The operator pulls a bench press shut by a cross bar, some hundred times a day, and lifts it again to open. Design the soft sleeve on that bar.

The bar is a plain steel rod, 16 mm in diameter. It sits between two flat handle bars whose inner faces are 90 mm apart, and the sleeve fills that length. It must not turn or slide on the rod. The hand pulls with up to 100 N, down or up.

It's used indoors, with warm, sometimes sweaty hands. Order quantity is 2,000 a year.

A bare 16 mm rod is thin for a 100 N pull, so the sleeve brings it up to about 30 mm and softens it. I choose moulded foam, glued to the rod so that it neither turns nor slides.

It is 90 mm long with a 16 mm bore. The ends are collars of 32 mm diameter, 17 mm long. Between them the sleeve drops to 27 mm and swells to 29.5 mm in the middle, which fills the palm, while the collars mark the ends of the grip by feel. The thinnest wall, at the necks, is 5.5 mm. Outer corners are rounded to 3 mm.

The shape is round about its axis, so a mould in two halves, parted along that axis, releases it with no undercut. A mandrel forms the bore.

The part in OpenSCAD (millimetres):

```openscad
// Grip.

$fn = 96;

GRIP_L = 90;
GRIP_D = 32;
GRIP_COLLAR = 17;
GRIP_NECK = 27;
GRIP_BELLY = 29.5;
CORE_D = 16;

end = GRIP_L / 2;
neck = GRIP_L / 2 - GRIP_COLLAR;
fillet_r = 3;
eps = 0.1;

// Belly arc, through both necks and the widest point at mid-length
belly_h = neck - 3;
belly_rise = (GRIP_BELLY - GRIP_NECK) / 2;
belly_r = (belly_h * belly_h + belly_rise * belly_rise) / (2 * belly_rise);
belly_a = asin(belly_h / belly_r);
belly_steps = 24;
belly = [
    for (i = [0 : belly_steps])
        let (a = belly_a * (2 * i / belly_steps - 1))
        [GRIP_BELLY / 2 - belly_r + belly_r * cos(a), belly_r * sin(a)]
];

module outline() {
    polygon(concat(
        [[0, end], [0, -end], [GRIP_D / 2, -end], [GRIP_D / 2, -neck]],
        belly,
        [[GRIP_D / 2, neck], [GRIP_D / 2, end]]
    ));
}

// The outside corners are rounded, the rims of the core stay sharp
module section() {
    difference() {
        offset(r = fillet_r) offset(delta = -fillet_r)
            offset(r = -fillet_r) offset(delta = fillet_r)
                outline();
        translate([-eps, -end - eps])
            square([CORE_D / 2 + eps, GRIP_L + 2 * eps]);
    }
}

module grip() {
    rotate_extrude() section();
}

grip();
```
